Floor of a warehouse truck's welded chassis. Datum: rear face on the centreline; x forward, y left, mm.

- Body: 1,380 wide; rear flat to y ±388, then 20° bevels. Wheel arms step down ahead of x 1,600.
- A drive unit enters from below at (290, 0). It reaches 237 to the right and 191 in other directions; the steered wheel sweeps a radius of 205.
- M20 chain anchors dip beside the front edge at (1,599, ±95).
- Below, M8: (25, ±150), (60, ±400), (215, ±655), (774, -660), (1,291, -660).
- Above, M10: x 126 and 529 at y -460 and -625; x 640 and 960 at y ±580. M12: x 755 and 855 at y ±635.
- Side edges, M8: x 480, 780, 951, 1,005, 1,230, 1,530.
- Oil drain at (200, -540).
- Door tabs 60 wide, outer 6 of the body, at x 620 and 880.
- Carries a 900 kg battery; should weigh at least 550 kg as low ballast.
- 120 a year.

Ballast sets the thickness, since the battery alone would hardly stress a plate this wide. At 40 mm the plate weighs about 620 kg; at 35 mm it would fall just short of 550. I flame cut it from S355, which welds well to the chassis walls, then drill and tap it.

The well follows the drive unit. On the right it is a half circle of 245 mm radius, 8 mm clear of the gearbox as it comes up. On the left it stops at 210 mm, which still clears the steering sweep and keeps more ballast.

A notch 270 mm wide and 40 mm deep in the front edge lets the chain anchors come down. Slots 64 mm wide take the door tabs with 2 mm at each end. A 60 mm hole gives a spanner room at the drain.

The thickness also lets every thread be blind: M8 is 18 mm deep, M10 23 mm and M12 24 mm. The edge threads sit at mid-thickness.

The part in CadQuery (millimetres):

```python
"""Base plate."""

import math
import cadquery as cq

SIDES = (-1, 1)  # right, left
BODY_HALF = 690
SHELL_T = 6
REAR_HALF, REAR_BEVEL, CORNER_R = 388, 20, 80  # the flat of the rear face, the angle of its bevels, their round corners
BASE_Z, BASE_T, BASE_END = 60, 40, 1600
INSIDE = BODY_HALF - SHELL_T
DOOR_TABS = (620, 880)
TAB_W = 60
TAB_PLAY = 2
STRAPS = [(774, -660), (1291, -660)]
BUMPER_SCREWS = [(x, s * y) for x, y in ((25, 150), (60, 400), (215, 655)) for s in (-1, 1)]
SIDE_BUMPER_XS = (480, 780, 1230, 1530)
SIDE_SCANNER_X = 978
SCANNER_BOLTS = [(x, BASE_Z + BASE_T / 2) for x in (-27, 27)]
SIDE_SCANNER_BOLT_XS = tuple(SIDE_SCANNER_X + x for x, _ in SCANNER_BOLTS)
STEER_X = 290
TANK_X = (140, 515)
DRAIN_AT = (200, -540)
TANK_BOLTS = [(x, y) for x in (TANK_X[0] - 14, TANK_X[1] + 14) for y in (-625, -460)]
TRACK_XS = (640, 960)
TRACK_SCREW_Y = 580
BATTERY_HALF = 610
LOCK_BOLTS = [(-50, 0), (50, 0)]
BATTERY_X = 805
CHAIN_Y = 95
YOKE_X = 1500
YOKE_W = 60
THREADS = {8: (1.25, 6.8), 10: (1.5, 8.5), 12: (1.75, 10.2)}  # pitch, core
UP, DOWN, RIGHT, LEFT = 0, 180, 90, -90  # turns about x
OUT = {-1: RIGHT, 1: LEFT}


def tan(degrees):
    return math.tan(math.radians(degrees))


def shifted(points, *centres):
    return [(c[0] + x, c[1] + y) for c in centres for x, y in points]


def spots(points, z=0):
    return [(x, y, z) for x, y in points]


def tapped(places, size, depth, way=UP):
    """Blind tapped holes below each place, with their drill points."""
    pitch, core = THREADS[size]
    bottom = -depth - 3 * pitch
    hole = (
        cq.Workplane("XZ")
        .polyline([(0, 0), (size / 2, 0), (size / 2, -depth), (core / 2, -depth), (core / 2, bottom), (0, bottom - 0.3 * core)])
        .close()
        .revolve(360, (0, 0, 0), (0, 1, 0))
        .rotate((0, 0, 0), (1, 0, 0), way)
        .val()
    )
    return cq.Workplane("XY").pushPoints(places).eachpoint(lambda place: hole.moved(place), True)


BEVEL_X = (BODY_HALF - REAR_HALF) * tan(REAR_BEVEL)

plate = (
    cq.Workplane("XY")
    .polyline([
        (0, -REAR_HALF), (BEVEL_X, -BODY_HALF), (BASE_END, -BODY_HALF),
        (BASE_END, BODY_HALF), (BEVEL_X, BODY_HALF), (0, REAR_HALF),
    ])
    .close()
    .extrude(BASE_T)
    .edges("|Z and (not <X) and (not >X)").fillet(CORNER_R)
    .edges("|Z and <X").fillet(2.5 * SHELL_T)
)

# well of the drive unit
well = (
    cq.Workplane("XY")
    .moveTo(STEER_X - 245, 0)
    .threePointArc((STEER_X, -245), (STEER_X + 245, 0))
    .lineTo(STEER_X + 245, 210)
    .lineTo(STEER_X - 245, 210)
    .close()
    .extrude(BASE_T)
    .edges("|Z and >Y").fillet(150)
)

tab_slots = (
    cq.Workplane("XY")
    .pushPoints([(x, s * (INSIDE - TAB_PLAY + BODY_HALF + SHELL_T) / 2) for x in DOOR_TABS for s in SIDES])
    .rect(TAB_W + 2 * TAB_PLAY, BODY_HALF + SHELL_T - INSIDE + TAB_PLAY)
    .extrude(BASE_T)
)

# room for the chain anchors
chain_room = (
    cq.Workplane("XY")
    .center((YOKE_X + YOKE_W + BASE_END + 50) / 2, 0)
    .rect(BASE_END + 50 - YOKE_X - YOKE_W, 2 * (CHAIN_Y + 40))
    .extrude(BASE_T)
    .edges("|Z").fillet(20)
)

drain = cq.Workplane("XY").pushPoints([DRAIN_AT]).circle(60 / 2).extrude(BASE_T)

plate = plate.cut(well).cut(tab_slots).cut(chain_room).cut(drain)

plate = plate.cut(tapped(spots(BUMPER_SCREWS + STRAPS), 8, 18, DOWN))
plate = plate.cut(tapped(spots(TANK_BOLTS + [(x, s * TRACK_SCREW_Y) for x in TRACK_XS for s in SIDES], BASE_T), 10, 23))
plate = plate.cut(tapped(spots(shifted(LOCK_BOLTS, *[(BATTERY_X, s * (BATTERY_HALF + 25)) for s in SIDES]), BASE_T), 12, 24))
for s in SIDES:
    plate = plate.cut(tapped([(x, s * BODY_HALF, BASE_T / 2) for x in SIDE_BUMPER_XS + SIDE_SCANNER_BOLT_XS], 8, 18, OUT[s]))

result = plate
```
